A plastic fuel tank needs a seat above a helicopter's deck, and the same part has to carry several cover posts. One per machine, 150 a year.

Origin: the tank's centre, on the face it stands on; x forward, z up. The tank is 170 long, 190 wide and 190 high, weighs 5 kg full, and has a round sump of 100 mm diameter reaching 12 below its base, with a 2 mm radius where the two meet. A 2 mm strap over the tank comes down at y ±104 and is held at x 30, z 34 on both sides by cover posts, whose M5 studs reach 11 in from the strap's outer face. Four posts stand underneath, with M5 threads at x 96 and −114, y ±64. Cover and switch posts with M5 studs screw in at (−100, 0) and (−162, ±28) from above, and at x −130, z 34 from both sides.

Allow 3 g on landing. Fuel and spray will get on it.

The tank needs a floor and the strap needs two upright faces, so a plain U with two bends covers both. It is 2 mm 5052-H32, laser-cut and folded, 283 long.

The strap's position sets the outside width at 208. That leaves 7 mm between each wall and the tank, so the walls don't have to fit a moulded part. A 104.4 mm hole in the floor locates the tank instead: its sump drops in with 2.2 mm all round, which leaves 0.2 mm at the radius under the tank's base, and the strap only has to hold it down.

The walls rise 50 above the floor, which puts metal round the side threads at z 34. Posts screw in from outside and above with the tray already fitted, so those threads are M5 clinch nuts. At 11 mm, the studs through the strap end at y ±95, right against the tank's sides, and can wear through to the fuel. The strap fixes the walls' place, so the posts' designer is asked to shorten these two studs to 7 mm before the posts are made: that passes strap, wall and nut at 2 mm each, and ends 4 mm short of the tank. The four supporting posts get plain 5.5 mm holes. At 3 g the tank presses with about 150 N, shared by four posts.

The model, in FreeCAD:

```python
"""Fuel tray, in the helicopter's coordinates: the brief's origin lies at (-200, 0, 572)."""

import FreeCAD as App
import Part
from FreeCAD import Vector

SHEET = 2
BEND_R = 2
FUEL_X = -200
FUEL_Z = 572
SUMP_D = 100
TRAY_Y = 104
TRAY_POSTS = [(x, s * 64) for x in (-104, -314) for s in (1, -1)]
STRAP_X = -170
PANEL_X = -362
PANEL_Y = 28
SIDE_MOUNTS = [(-330, 155.5, 606), (STRAP_X, 163.5, 606), (228, 282.3, 596)]  # middle of the cover's wall
TOP_MOUNTS = [(125, 0, 822.1), (-300, 0, 795), (-559.4, 0, 756.7)]
Z = Vector(0, 0, 1)


def block(half_width, low, r):
    """A block as long and as high as the tray, with its lower long edges rounded by r."""
    box = Part.makeBox(-95 + 378, 2 * half_width, 622 - low, Vector(-378, -half_width, low))
    edges = [
        e for e in box.Edges
        if abs(e.CenterOfMass.z - low) < 1e-6 and abs(abs(e.CenterOfMass.y) - half_width) < 1e-6
    ]
    return box.makeFillet(r, edges)


def holes(centres, d):
    """Cylinders through the tray's floor."""
    return [Part.makeCylinder(d / 2, SHEET, Vector(x, y, FUEL_Z - SHEET), Z) for x, y in centres]


CLINCH = {4: (5.4, 7.9, 2), 5: (6.4, 8.7, 2), 6: (8.7, 11, 4)}  # shank, body, height

TRAY_PILLARS = [TOP_MOUNTS[1][:2], (PANEL_X, PANEL_Y), (PANEL_X, -PANEL_Y)]

tray = block(TRAY_Y, FUEL_Z - SHEET, BEND_R + SHEET).cut(block(TRAY_Y - SHEET, FUEL_Z, BEND_R))

cutters = holes([(FUEL_X, 0)], SUMP_D + 4.4)
cutters += holes(TRAY_POSTS, 5.5)
cutters += holes(TRAY_PILLARS, CLINCH[5][0])
cutters += [
    Part.makeCylinder(CLINCH[5][0] / 2, 2 * TRAY_Y, Vector(x, -TRAY_Y, z), Vector(0, 1, 0))
    for x, _, z in SIDE_MOUNTS[:2]
]
tray = tray.cut(cutters)

result = tray
Part.show(result)
```
